Two leaf chains in a stacker's lift each run over a pulley on top of the ram. Design that pulley.

The chain is 23.8 mm wide over its pins, and its standard asks for at least 25 between flanges. It is taken as 15 mm deep. Its two runs hang 95 mm apart, centre to centre, with the axle midway, and the chain's middle is 75 mm from the truck's centreline.

The fixed axle is 35 mm across. A block ends 35 mm from the centreline on the inner side, and a carriage rib passes at 115 on the outer side; the axle's end and its retaining ring need room before that.

Each run pulls with up to 9.2 kN. The pulley turns at about 12 rpm, only while lifting or lowering, and must never need grease. 400 a year.

The two runs add up to 18.4 kN on the axle. I carry that on two sealed 6007 ball bearings, each with a static rating of about 10 kN, placed evenly about the chain so that they share it. A bronze bush would want grease. A PTFE-lined one would not, but at a friction of 0.1 it would ask about 4% more force of the ram.

The tread is 80 mm across: 95 between the runs, less the chain's 15. The plates of an LH0846 chain are really about 12 deep, so the runs leave the pulley 92 apart. Each then leans 1.5 mm outward to its anchor, by less than 1°, which its links allow. The groove is 28 mm wide at the bottom, and each flange opens outward by 2 mm to lead the chain in. The flanges are 104 mm across, 5 mm thick at the root and 3 at the rim.

At 38 mm, the body holds two 14 mm bearings with a 10 mm rib between them, which locates both outer rings. Above the bearings 9 mm of steel remains under the tread.

It is turned from C45 bar, grooved, and bored from both sides. At 400 a year a forging would save too little.

The part in build123d (millimetres):

```python
"""Chain pulley. It runs on two sealed ball bearings, centred under the chain; the flanges open outward."""

from build123d import *

CUT = Mode.SUBTRACT
SIDES = (-1, 1)
LEAD_IN = 0.5
SEAT_GRIP = 0.02  # bearing seats are N7
BALL = {6204: (20, 47, 14), 6005: (25, 47, 12), 6007: (35, 62, 14)}
PULLEY_W = 38
PULLEY_D = 104
TREAD_D = 80
CHAIN_X = 75
TREAD_W, FLANGE_FLARE = 28, 2  # an LH0846 chain is 23.8 over its pins, and ISO 4347 asks for 25 between the flanges
PULLEY_X = (CHAIN_X - PULLEY_W / 2, CHAIN_X + PULLEY_W / 2)


def outline(plane, corners):
    """A sketch through corners (u, v) or (u, v, radius)."""
    if sum(a[0] * b[1] - b[0] * a[1] for a, b in zip(corners, corners[1:] + corners[:1])) < 0:
        corners = corners[::-1]
    with BuildSketch(plane) as sketch:
        Polygon(*[c[:2] for c in corners], align=None)
        for u, v, radius in (c for c in corners if len(c) > 2 and c[2]):
            fillet(sketch.vertices().sort_by_distance((u, v, 0))[0], radius)
    return sketch.sketch


def spun(steps, bores=(), edge=LEAD_IN):
    """The half section of a turned piece. steps and bores: (diameter, from z, to z), rising; outer corners are chamfered."""
    outer = [(d / 2, z) for d, *ends in steps for z in ends]
    inner = [(d / 2, z) for d, *ends in bores or [(0, steps[0][1], steps[-1][2])] for z in ends]
    ring, corners = [Vector(*p) for p in outer + inner[::-1]], []
    for before, at, after in zip(ring[-1:] + ring, ring, ring[1:] + ring[:1]):
        a, b = at - before, after - at
        sharp = edge and at.X > 0 and a.cross(b).Z > 0 and min(a.length, b.length) > 3 * edge
        corners += [at - a.normalized() * edge, at + b.normalized() * edge] if sharp else [at]
    return outline(Plane.XZ, [(p.X, p.Y) for p in corners])


def turned(steps, bores=(), edge=LEAD_IN, mode=Mode.ADD):
    revolve(spun(steps, bores, edge), Axis.Z, mode=mode)


(x0, x1), seat, width = PULLEY_X, BALL[6007][1] - SEAT_GRIP, BALL[6007][2]
groove = [(d / 2, CHAIN_X + side * half) for side in SIDES for d, half in ((PULLEY_D, TREAD_W / 2 + FLANGE_FLARE), (TREAD_D, TREAD_W / 2))[::-side]]
with BuildPart() as pulley:
    turned([(PULLEY_D, x0, x1)], [(seat, x0, x0 + width), (seat - 6, x0 + width, x1 - width), (seat, x1 - width, x1)])
    revolve(outline(Plane.XZ, groove), Axis.Z, mode=CUT)

result = pulley.part
```
